The face side of a toy robot's helmet carries the visor and closes on the helmet's back in the plane of the neck axis; sizes are in mm from that plane and the floor, and 100,000 are needed a year. A visor frame fills an opening 50 wide from 112 to 142 high, with a flange 1.6 under the face; an eye mask hangs on lugs 13.5 ahead of the plane, 146 and 109 high, the upper one together with a lug of the crown piece, which is 21 wide, reaches 18.7 forward and stands on a ledge 151.6 high. Ear stems 4 thick lie in the seam 125 high, tubes of radius 3.2 from the back reach 0.8 past it at 12.6 to each side, 107.7 high, and the head turns at 103.2 on a 14 mm stem that squeezes a rubber ring on the helmet's floor; a 1 m drop of the 230 g robot brings 2.3 J.

A face that children look at should show no fixings, so every fastening is reached from the rear. The shell is moulded in ABS, which is tough enough to try against 2.3 J, with a 1.5 mm wall that fits in front of the frame's flange. It is drawn forward from the seam. Over the top the inside follows the raised band at 1.5 mm, and the ledge runs out to it: with a solid band the wall beside the crown piece would be 3.3 mm thick, which sinks and takes nearly five times as long to cool. This hollow starts 144 high, because the flange of the visor's frame bears on the plain curve below; just under it the wall is about 2 mm thick. The back's designer is asked to hollow the band's other half to 1.5 mm too.

- Four bosses for 2 mm screws stand inside: at brow and chin, 13.5 mm ahead of the seam, and at both jaws. Recesses round the jaw bosses take the tubes of the back, which locates the halves. The jaw bosses' pilot holes are 14 mm deep, though 9 mm would do for the screws: that would leave 7 mm of solid post, 4.7 mm thick, and sink marks in a 1.5 mm face. The face slopes there, and about 1.5 mm is left between it and the edge of each hole's end.
- The visor's opening runs straight through half of the wall and then turns square to the face. A straight cut would leave a feather edge where the face curves away.
- A ledge inside the top carries the crown piece.
- Half bores take the ears and the neck. The neck's bore is bevelled 0.5 mm and its seam 0.4 mm, so closing the halves wedges the rubber ring in.

The model, in FreeCAD:

```python
"""Helmet front."""

import math

import FreeCAD as App
import Part
from FreeCAD import Vector

WALL = 1.5
RIB = 1.1
DRAFT = 0.7  # degrees, on posts, ribs and pockets
LEAST_DRAFT = 0.55
LEAN = 1.2  # degrees, on the flanks of sculpted bodies
CONE = 1.5  # degrees, on round faces that stand square to a parting
PLAY = 0.1
FAR = 60  # a length that passes through any shell
BOSS_R = 2.2
WELL_R = 3.2
PILOT_R = 0.82
HEAD = ((101, 17.6, 18, 17.6, 2, 2), (104, 18, 19.5, 18, 2, 2), (106, 19, 22, 19.4, 2, 2), (110, 22.3, 26, 23, 2.1, 2.1), (114, 25, 28, 25.3, 2.2, 2.1),
        (119, 27, 29, 27, 2.2, 2.1), (127, 27.8, 29, 28, 2.2, 2.1), (136, 26.6, 27, 26.8, 2.2, 2.1), (144, 23.4, 23, 23.5, 2.2, 2.1),
        (149, 19.9, 19.3, 20, 2.2, 2.1), (153, 15.8, 15, 15.8, 2.1, 2.1), (156, 11.2, 10.5, 11.2, 2, 2), (158, 6, 5.6, 6, 2, 2), (158.6, 2, 2, 2, 2, 2))
BAND = ((134, 27.4, 28, 27.6, 2.2, 2.1), (139, 26, 26.1, 26.2, 2.2, 2.1), (144, 24.1, 23.5, 24.1, 2.2, 2.1), (149, 21.7, 20.2, 21, 2.3, 2.2), (153, 18.6, 16.4, 17.2, 2.4, 2.3),
        (156, 15, 12.5, 13.2, 2.4, 2.3), (158.3, 10, 7.8, 8.2, 2.3, 2.2), (159.4, 3.6, 2.6, 2.6, 2, 2))
NECK_Z = 103.2  # the face that the head turns on
BAND_HALF = 17.5
VISOR = ((0, 141.9), (8, 141.2), (15, 139.3), (20.5, 136), (24, 131), (25, 124.5), (24.2, 118.3), (21.3, 113.5), (16, 111.6), (10, 112.6), (5, 113.9), (0, 114.3))
EAR_X, EAR_Z, EAR_R, EAR_TILT, EAR_STEM_R = 28.2, 125, 12, 3, 2
CROWN_HALF = 10.6
CROWN_FRONT = 18.8
CROWN_BACK = 14
CROWN_LEDGE, CROWN_LEDGE_Z = 2.2, 151.6  # in the helmet, under the crown's skirt
BROW_Z, CHIN_Z, MASK_LUG_Y = 146, 108.8, -13.5
JAW_SCREW = (12.6, 107.7)
BIG_STEM_R = 7
CORD = 1.5
RING_LEAD = 0.5


def tan(degrees):
    return math.tan(math.radians(degrees))


def polar(radius, degrees):
    return (radius * math.cos(math.radians(degrees)), radius * math.sin(math.radians(degrees)))


def rearward(x, y, z):
    """A frame that looks to the robot's back."""
    return App.Placement(Vector(x, y, z), App.Rotation(Vector(1, 0, 0), -90))


def both_sides(half):
    """A whole line from its right half, which starts on the middle."""
    return [(-x, z) for x, z in half[::-1] if x] + list(half)


def polygon(corners):
    return Part.Face(Part.makePolygon([*corners, corners[0]]))


def turned(profile, at):
    """A body of revolution from (radius, height) corners."""
    body = polygon([Vector(r, 0, z) for r, z in profile]).revolve(Vector(0, 0, 0), Vector(0, 0, 1), 360)
    body.Placement = at
    return body


def post(at, radius, start, end, draft=DRAFT):
    """A round post or hole that has its radius at start and widens toward end."""
    return turned([(0, start), (radius, start), (radius + abs(end - start) * tan(draft), end), (0, end)], at)


def beside(points, by):
    """The points of a closed line, moved to the left of it."""
    count, out = len(points), []
    for k, point in enumerate(points):
        way = (Vector(*points[(k + 1) % count]) - Vector(*points[k - 1])).normalize()
        out.append((point[0] - by * way.y, point[1] + by * way.x))
    return out


def clipped(features, body):
    """Ribs and bosses, ended inside a wall."""
    return [feature.common(body) for feature in features]


def even(rows, count):
    """Rows at even steps, on curves that pass through the given ones and never overshoot them."""
    steps = [math.hypot(b[0] - a[0], max(abs(v - u) for u, v in zip(a[1:4], b[1:4]))) for a, b in zip(rows, rows[1:])]
    rates = [[(v - u) / h for u, v in zip(a, b)] for a, b, h in zip(rows, rows[1:], steps)]
    slopes = [rates[0], *([2 * p * q / (p + q) if p * q > 0 else 0 for p, q in zip(a, b)] for a, b in zip(rates, rates[1:])), rates[-1]]
    out = []
    for i in range(count):
        s, k = i * sum(steps) / (count - 1), 0
        while k < len(steps) - 1 and s > steps[k]:
            s, k = s - steps[k], k + 1
        t, h = s / steps[k], steps[k]
        out.append([(1 + 2 * t) * (1 - t) ** 2 * a + t * (1 - t) ** 2 * h * p + t * t * (3 - 2 * t) * b + t * t * (t - 1) * h * q
                    for a, b, p, q in zip(rows[k], rows[k + 1], slopes[k], slopes[k + 1])])
    return out


def closed_curve(points):
    curve = Part.BSplineCurve()
    curve.interpolate(Points=points, PeriodicFlag=True, Parameters=[float(k) for k in range(len(points) + 1)])
    return Part.Wire([curve.toShape()])


def ring(z, half, front, back, front_fullness, back_fullness, count=36):
    """Points round one section: four quarters of superellipses, each with its draft."""
    points = []
    for k in range(count):
        c, s = polar(1, 360 * ((k + 0.5) / count + 1 / 6))
        n, b = (back_fullness, back) if s > 0 else (front_fullness, front)
        r = (abs(c) ** n + abs(s) ** n) ** (-1 / n)
        points.append(Vector(c * r * (half - tan(LEAN) * abs(s * r) * b), s * r * (b - tan(LEAN) * abs(c * r) * half), z))
    return points


def upright(rows, inset=0, count=24):
    """A smooth body along Z through rows (z, half, front, back, two fullnesses), or the one that lies inset under its face."""
    rings, wires = [ring(*row) for row in even(rows, count)], []
    for i, points in enumerate(rings):
        below, above, sunk = rings[max(i - 1, 0)], rings[min(i + 1, count - 1)], []
        for k, point in enumerate(points):
            out = (points[(k + 1) % len(points)] - points[k - 1]).cross(above[k] - below[k]).normalize()
            sunk.append(point - out * inset)
        if i in (0, count - 1):
            height = sum(p.z for p in sunk) / len(sunk)
            sunk = [Vector(p.x, p.y, height) for p in sunk]
        wires.append(closed_curve(sunk))
    return Part.makeLoft(wires, True, False, False, 8)


def under(at, start):
    """All that lies under a very flat pyramid, which has the frame's height at the radius start: a face with draft to both halves of a mould."""
    reach = 150
    top = start * tan(DRAFT)
    base = polygon([Vector(*polar(reach, 90 * k), top - reach * tan(DRAFT)) for k in range(4)])
    peak = Part.makeLoft([base.OuterWire, Part.Vertex(0, 0, top)], True, True)
    body = peak.fuse(base.extrude(Vector(0, 0, -reach)))
    body.Placement = at
    return body


def level(z, way=1):
    """A level frame that looks up or down."""
    return App.Placement(Vector(0, 0, z), App.Rotation(Vector(1, 0, 0), 0 if way > 0 else 180))


def ear(side):
    """The ear's frame on the robot's left (1) or right (-1)."""
    x_dir, z_dir = Vector(0, 1, 0), Vector(side, 0, -tan(EAR_TILT)).normalize()
    return App.Placement(Vector(side * EAR_X, 0, EAR_Z), App.Rotation(x_dir, z_dir.cross(x_dir), z_dir, "ZXY"))


SIDES = (1, -1)


def helmet_body(inset=0):
    # The raised band over the top; the inside follows it from above the flange of the visor's frame
    half = BAND_HALF - inset
    foot = VISOR[0][1] + 0.5 + inset if inset else VISOR[3][1] + 1
    outline = [(half, 0), (half - 0.6, 30), (0.6 - half, 30), (-half, 0), (0.6 - half, -30), (half - 0.6, -30)]
    band = polygon([Vector(x, y, foot) for x, y in outline]).extrude(Vector(0, 0, BAND[-1][0] + 1 - foot))
    body = upright(HEAD, inset).fuse(upright(BAND, inset, 14).common(band))
    seat_r = EAR_R - 1.4 - inset
    seats = [turned([(0, -inset), (seat_r, -inset - seat_r * tan(CONE)), (seat_r + 2.8, -7), (0, -7)], ear(side)) for side in SIDES]
    return body.fuse(seats).common(under(level(NECK_Z + 0.03 + inset, -1), BIG_STEM_R))


BEHIND = Part.makeBox(500, 250, 500, Vector(-250, 0, -250))


def boss(at, length=30):
    """A screw's frame stands on its boss and looks to its head."""
    return post(at, BOSS_R, 0, -length)


def pilot(at, depth):
    return turned([(0, 0), (PILOT_R + 0.3, 0), (PILOT_R, -0.4), (PILOT_R - depth * tan(LEAST_DRAFT), -depth), (0, -depth)], at)


def stem_hole(z, radius, wall):
    """In a wall whose halves close sideways under a friction ring: bore and seam are bevelled deeper than the ring is squeezed, and wedge it in."""
    bore_r, reach, ramp = radius + PLAY, radius + CORD + 0.5, 3 * RING_LEAD
    hole = turned([(0, -FAR), (bore_r, -FAR), (bore_r, wall - RING_LEAD), (bore_r + 2 * RING_LEAD, wall + RING_LEAD), (0, wall + RING_LEAD)], level(z))
    corners = [(0, wall - RING_LEAD + PLAY), (2 * ramp, wall + RING_LEAD - PLAY), (-2 * ramp, wall + RING_LEAD - PLAY)]
    wedge = polygon([Vector(-reach, y, z + height) for y, height in corners]).extrude(Vector(2 * reach, 0, 0))
    return hole.fuse(wedge)


BROW_SCREW = rearward(0, MASK_LUG_Y, BROW_Z)  # clamps the lugs of mask and crown too
CHIN_SCREW = rearward(0, MASK_LUG_Y, CHIN_Z)
JAW_SCREWS = [rearward(side * JAW_SCREW[0], 0, JAW_SCREW[1]) for side in SIDES]


def crown_prism(foot):
    half, edges = CROWN_HALF, []
    for way, length in ((1, CROWN_BACK), (-1, CROWN_FRONT)):
        x, y = way * (half - 0.2), way * (length - half + 0.8)
        edges += [Part.makeLine(Vector(way * half, 0, foot), Vector(x, y, foot)),
                  Part.Arc(Vector(x, y, foot), Vector(0, way * length, foot), Vector(-x, y, foot)).toShape(),
                  Part.makeLine(Vector(-x, y, foot), Vector(-way * half, 0, foot))]
    return Part.Face(Part.Wire(edges)).extrude(Vector(0, 0, FAR))


def above_ledge():
    return under(level(CROWN_LEDGE_Z, -1), CROWN_HALF)


def crown_ledge():
    disc = Part.makeCylinder(30, 2.8, Vector(0, 0, CROWN_LEDGE_Z - 2))
    return disc.cut(above_ledge()).cut(under(level(CROWN_LEDGE_Z - RIB), CROWN_HALF))


def helmet_seam_holes():
    """The crown's ledge is open to the front, where the crown dips under its height."""
    half, foot, top = CROWN_HALF - CROWN_LEDGE, BROW_Z + 2.8, BROW_Z + FAR
    narrowing = 30 * tan(DRAFT)
    window = Part.makeWedge(narrowing - half, -30, foot + narrowing, foot, -half,
                            half - narrowing, 0, top - narrowing, top, half)
    ears = [post(ear(side), EAR_STEM_R + PLAY, -3, FAR, 0) for side in SIDES]
    return [crown_prism(BROW_Z).common(above_ledge().fuse(window)), stem_hole(NECK_Z, BIG_STEM_R, WALL), *ears]


def visor_opening(grow, depth):
    """Straight up to a depth under the helmet's face, and square to that face from there, so that no feather edge is left."""
    line = both_sides(VISOR[:-1]) + [VISOR[-1]]
    middle = max(upright(HEAD, depth).Faces, key=lambda face: face.Area)
    hits, flared = [], []
    for x, z in beside(line, grow):
        hit = Part.LineSegment(Vector(x, -FAR, z), Vector(x, 0, z)).intersectCS(middle.Surface)[0][0]
        point = Vector(hit.X, hit.Y, hit.Z)
        hits.append(point)
        flared.append(point + middle.normalAt(*middle.Surface.parameter(point)) * 1.6)
    rings = [[Vector(x, -4, z) for x, z in beside(line, grow + 0.25)], hits, flared, [Vector(p.x, -40, p.z) for p in flared]]
    return Part.makeLoft([closed_curve(points) for points in rings], True, True)


def jaw_webs():
    z, narrowing, webs = JAW_SCREW[1], 29 * tan(DRAFT), []
    for side in SIDES:
        x = side * JAW_SCREW[0]
        webs.append(Part.makeWedge(x - 0.9, -30, z - 5, z - 5 + narrowing, x - 0.9 + narrowing,
                                   x + 0.9, -1, z, z - narrowing, x + 0.9 - narrowing))
    return webs


mid_wall = helmet_body(WALL / 2)
shell = helmet_body().cut(helmet_body(WALL))
shell = shell.fuse(clipped([crown_ledge()], mid_wall))

shell = shell.cut(BEHIND)
shell = shell.cut(visor_opening(0.05, WALL / 2))
shell = shell.cut(helmet_seam_holes())
shell = shell.cut([post(at, WELL_R + PLAY, -0.9, 0, 0) for at in JAW_SCREWS])
shell = shell.fuse(clipped([boss(at) for at in (BROW_SCREW, CHIN_SCREW, *JAW_SCREWS)] + jaw_webs(), mid_wall))
shell = shell.cut([pilot(BROW_SCREW, 6.5), pilot(CHIN_SCREW, 7.4), *(pilot(at, 14) for at in JAW_SCREWS)])  # at the jaws deeper than the screws, against sink marks

result = shell.removeSplitter()
Part.show(result)
```
